Hinges join the panels of a folding solar wing. Each hinge leaf grips its panel's edge from one side; this part is the loose jaw on the other. Datum: the panel's edge, at the middle of the hinge.
- The panel is 13 mm thick. The leaf covers it from the edge to 20.5 mm in, 44 mm wide.
- Four M3 × 20 screws pass leaf and panel, 6 and 14 mm in, 13 mm either side of the middle. They reach 5 mm beyond the panel, and are set with vacuum-grade thread lock.
- The leaf's own body fills the space up to the panel's edge, and must not be touched, or the jaw won't close.
- Up to 10 N m of bending crosses the hinge.
- No loose nuts: there is no second chance in orbit.
- 400 a year.

The jaw spreads the screws' pull over the thin panel and takes the place of nuts. A flat plate does both. It is laser-cut from 5 mm 6061, and four M3 threads are drilled and tapped through it in a jig. Five millimetres is all that the screws reach, so every thread bears and no tip stands out.

If the panel pries about its edge, 10 N m pulls each inner screw with 10,000 × 14 / (2 × (6² + 14²)) = 300 N, little for an M3 thread of that length. The plate is 44 mm wide, like the leaf, and 20 mm long: it starts 0.5 mm in from the edge, so that it closes on the panel before it can meet the leaf's body.

The part in CadQuery (millimetres):

```python
"""Leaf plate."""

import cadquery as cq

INSERT_ROWS = (6, 14)
LEAF_SCREW = 13
LEAF_W = 44
LEAF_PLATE = 5
LEAF_GRIP = 20.5
SCREW = 3


def grip_holes(edge, way, y, across):
    return [(edge + way * row, y + s * across) for row in INSERT_ROWS for s in (-1, 1)]


length = LEAF_GRIP
width = LEAF_W
across = LEAF_SCREW

result = (
    cq.Workplane("XY")
    .moveTo((length + 0.5) / 2, 0)
    .rect(length - 0.5, width)
    .extrude(LEAF_PLATE)
    .cut(
        cq.Workplane("XY")
        .pushPoints(grip_holes(0, 1, 0, across))
        .circle(SCREW / 2)
        .extrude(LEAF_PLATE)
    )
)
```
